Servo motors leave us with an open signal socket. It needs a cover for transport and storage that a fitter pulls off by hand, gloves on, before plugging in the cable.

The socket ends in a metal collar, 18 mm square with 3 mm corner radii. Behind its mouth the outside is smooth for 8.4 mm; this is the land on which the cable's plug will seal later, so it must not be scratched. Then follows a latch groove, which should stay clear. Along one side of the collar, 2 mm away, stands the motor's housing, and it rises higher than the collar.

The cover has to stay on through shaking and keep out dust and stray drops. No tool, no loose hardware. We need 20,000 a year.

A soft cap that holds by its own stretch needs no other part and can't scratch the land. It is pressed in NBR, which stands oily hands and workshops, in a mould that parts at the cap's mouth.

The opening is 17.7 mm square, 0.3 mm less than the collar, so the rubber stretches by under 2 per cent: a light grip, still to be tried by shaking. The cap reaches 7 mm down and ends 1.4 mm short of the latch groove. A 0.4 mm chamfer inside the mouth helps it start over the collar.

Walls are 1.4 mm at the mouth, which leaves about 0.5 mm to the housing, and the top is 1.5 mm thick. The outside tapers by one degree to leave the mould.

For gloved fingers there is a tab, 12 mm long, 3 mm thick and 10 mm high. It stands 6 mm off the middle, so a pull lifts one edge first and peels the cap off. The cap goes on with the tab on the side away from the housing.

A tab 3 mm high is too low for gloves: below its rounded top only some 2 mm of flank is left to pinch, and the housing is in the way of gripping the cap by its sides. At 10 mm the tab has some 9 mm of flank. It tapers by only 1 degree, so that its top stays over 2.5 mm thick; 5 degrees would leave little over 1 mm.

CAD program (CadQuery, mm):

```python
"""Socket cap. z = 0 is the mouth of the socket, on whose sealing land it grips."""

import cadquery as cq

SHROUD_W = 18
SHROUD_R = 3
CAP_WALL, CAP_T, CAP_DEPTH, CAP_GRIP, CAP_TAB = 1.4, 1.5, 7, 0.3, (3, 12, 10)  # the tab is high enough for gloved fingers


def level(z):
    return cq.Workplane("XY", origin=(0, 0, z))


def rounded_rect(width, height, radius):
    return cq.Sketch().rect(width, height).vertices().fillet(radius)


bore = SHROUD_W - CAP_GRIP
cap = (
    level(-CAP_DEPTH)
    .placeSketch(rounded_rect(bore + 2 * CAP_WALL, bore + 2 * CAP_WALL, SHROUD_R + CAP_WALL))
    .extrude(CAP_DEPTH + CAP_T, taper=1)
    .faces(">Z")
    .edges()
    .fillet(CAP_T)
)
tab = (
    level(CAP_T)
    .center(SHROUD_W / 3, 0)
    .placeSketch(rounded_rect(*CAP_TAB[:2], 1.4))
    .extrude(CAP_TAB[2], taper=1)
)
cap = cap.union(tab).faces(">Z").edges().fillet(0.8)

socket = (
    level(-CAP_DEPTH)
    .placeSketch(rounded_rect(bore, bore, SHROUD_R - CAP_GRIP / 2))
    .extrude(CAP_DEPTH)
)
cap = cap.cut(socket)
mouth = cap.faces("<Z").val().innerWires()[0]
cap = cap.newObject(mouth.Edges()).chamfer(0.4)

result = cap
```
